Cross member low in the welded lift frame of a countertop press. It ties the two frame sides together and stops the carriage if a limit switch fails. x is from the middle, y from the machine's front, z from the bench.

- Frame sides: steel, inner faces at x ±173.
- Carriage at its lowest: the lower edge of a 5 mm plate, y 390 to 395, at z 185. The stop must be adjustable, at x ±135.
- Worst load: 1500 N downward, shared by the two stops.
- A linear actuator stands upright on x 0, y 422. Its tube is 33 mm in diameter here, and its motor, in front of the tube, ends at z 155. It is fitted from behind after the frame is welded.
- Room: z 160 to 183, y 375 to 444.
- Indoors, warm, some oil and steam.
- 300 a year.

The bar is welded between steel sides, so it is S235 plate, laser cut, with its two threads cut in a jig and zinc plated along with the frame. It measures 346 × 55 × 10 mm.

Adjustment comes from M6 set screws tapped straight through the 10 mm plate at x ±135, y 392.5, under the middle of the carriage's plate. With the top of the bar at z 180 they stand 5 mm proud.

The actuator decides the rest. A 40 mm wide notch, open at the back, lets its tube in from behind with 3.5 mm on each side. In front of the notch 19.5 mm of bar remains, and that is the weakest section. Each stop takes 750 N, 38 mm from the frame side: 28.5 N·m / 325 mm³ = 88 MPa, well under the steel's 235 MPa yield even if the welded ends are taken as free to turn.

CAD program (OpenSCAD, mm):

```openscad
// Stop bar. Ties the frame sides together; its two set screws stop the carriage if a limit switch fails.
//
// x and y are the machine's; z is from the bar's underside, which lies 170 above the bench.

$fn = 96;

THIN = 5;
THICK = 10;
FRAME_X = 173;  // inner faces of the frame's sides
WEB_Y = 395;  // back of the carriage
STOP_BAR_Y = 410;
STOP_BAR_W = 55;
STOP_X = 135;
LUG_REACH = 27;
ACTUATOR_Y = WEB_Y + LUG_REACH;

STOP_NUTS = [for (x = [-STOP_X, STOP_X]) [x, WEB_Y - THIN / 2]];

module bar() {
    linear_extrude(THICK)
        difference() {
            translate([0, STOP_BAR_Y])
                square([2 * FRAME_X, STOP_BAR_W], center = true);

            // the actuator goes in from behind
            hull()
                for (y = [0, 40])
                    translate([0, ACTUATOR_Y + y])
                        circle(d = 40);

            for (p = STOP_NUTS)
                translate(p)
                    circle(d = 6);
        }
}

bar();
```
